A folding tile support made of 2 mm steel sheet is weak where it pivots. Please design a reinforcement for the underside of its top.

The support is a channel 91 mm wide that swings on an M8 bolt. From that bolt, with x outward: back edge at x -20; side walls' inner faces at y -18 (starting only at x 33; nearer the back the sheet itself ends at y -15) and y 69, both with 2 mm inside bends; the corner between the back edge and the -y side is rounded to stay within 20 mm of the bolt. The back edge itself must meet the machine's frame as a stop. The first nuts under the sheet reach in to x 62. When the support hangs free, 100 N acts 231 mm from the bolt, and the bending has to get from the bolt into the walls. Quantity: 8,000 a year.

The moment at the bolt is 100 x 231 = 23 N·m. It has to cross flat sheet before it reaches a wall, and 2 mm sheet alone would see about 450 MPa there, far over the 235 MPa of S235.

A 3 mm plate of the same steel, welded under the sheet, takes 27/35 of the bending by the cube of thickness. Across the bolt hole it is 82 - 8.4 = 73.6 mm wide, so the stress is about 160 MPa.

It runs from y -15 to 67, close to both walls but clear of their bends, and from x -18 to 55, short of the nuts. The back stays 2 mm inside the support's edge, so that edge still meets the frame first. One corner has a 15 mm radius to follow the rounded heel. It is a plain laser-cut blank with an 8.4 mm hole, coated together with the support.

The part in CadQuery (millimetres):

```python
"""Hinge plate. Welded under the arm's heel, it leads the bending of an overhung arm from the pivot into both walls."""

import cadquery as cq

SHEET, BEND_R = 2, 2
PLATE_W = 91
STIFFENER_T = 3
ARM_OFFSET = 20
HINGE_PLATE_L = 73
ARM_HOLE = 8.4

ARM_LEFT = -ARM_OFFSET
ARM_RIGHT = PLATE_W - ARM_OFFSET
RELIEF = SHEET + BEND_R + 1

x0, y0 = SHEET - ARM_OFFSET, ARM_LEFT + RELIEF
y1 = ARM_RIGHT - SHEET - BEND_R

hinge = (
    cq.Workplane("XY", origin=(x0, y0, 0))
    .box(HINGE_PLATE_L, y1 - y0, STIFFENER_T, centered=False)
    .edges("|Z and (>X or >Y)")
    .fillet(2)
    .edges("|Z and <X and <Y")
    .fillet(ARM_OFFSET - RELIEF)
    .faces(">Z")
    .workplane(origin=(0, 0, 0))
    .hole(ARM_HOLE)
)

result = hinge
```
